Holds a safety laser scanner upside down in the nose of a mobile robot. Datum: the scanner's flat back is x 0, forward positive; the deck's top is z 0.
- Scanner: 1.2 kg, centre of mass at x 53. Four M5 threads in its back at y ±36, z 55.2 and 109.2.
- Its lower end hangs through a hole in the deck, so nothing may stand ahead of x 0.
- Deck: two M5 threads at x −19, y ±28, reached from above.
- 40 clear behind the scanner; hood 193 above the deck.
- The scanning plane must stay level over floor joints; allow 3 g.
- Dry, indoors. 40 a year.

Scanner and deck offer two flat faces at right angles, so one bend does it: an angle of 3 mm S235, laser-cut, folded and powder coated.

The upright is 92 wide and 122 high and backs all four scanner screws. The foot runs 30 mm backwards, the only free direction. Its two screws sit 19 mm behind the scanner's back, clear of the bend for a hex key from above.

At 3 g the scanner pulls with 35 N × 53 mm = 1,900 N mm. The upright's section is 92 × 3.04² / 6 = 142 mm³, which gives 13 MPa. Strength would allow thinner sheet, but the thickness keeps the scanning plane from nodding. The 5.5 mm holes give a little play to square the scanner before tightening.

The model, in OpenSCAD:

```openscad
// Scanner bracket.

$fn = 96;

STOUT = 3.04;
PLATE = 4.76;
CLEAR_5 = 5.5;  // ISO 273
CASTOR_H = 100;
FRONT_DECK = CASTOR_H + PLATE;
SCANNER_BACK = 247;
SCANNER_SCREWS = [for (y = [-36, 36], z = [160, 214]) [y, z]];
SCANNER_FEET = [for (y = [-28, 28]) [228, y]];

FOOT = 30;
HEIGHT = 122;
WIDTH = 92;
eps = 0.01;


// A hole along z from the origin, open at both ends.
module drill(d, depth) {
    translate([0, 0, -eps])
        cylinder(d = d, h = depth + 2 * eps);
}

// The area behind a bend: its corner is at [x, y], rounded by r.
module bend(x, y, r, left, top) {
    hull() {
        translate([x - r, y + r])
            circle(r);
        polygon([[left, y], [x, top], [left, top]]);
    }
}

// The section of a bent sheet, with its outer corner at the origin.
module folded(foot, height, t) {
    difference() {
        bend(0, 0, 2 * t, -foot, height);
        bend(-t, t, t, -foot - eps, height + eps);
    }
}

// x = 0 is the scanner's back, z = 0 the deck's top.
module scanner_bracket() {
    difference() {
        rotate([90, 0, 0])
            linear_extrude(WIDTH, center = true)
                folded(FOOT, HEIGHT, STOUT);

        for (p = SCANNER_SCREWS)
            translate([0, p[0], p[1] - FRONT_DECK])
                rotate([0, -90, 0])
                    drill(CLEAR_5, STOUT);

        for (p = SCANNER_FEET)
            translate([p[0] - SCANNER_BACK, p[1], 0])
                drill(CLEAR_5, STOUT);
    }
}

scanner_bracket();
```
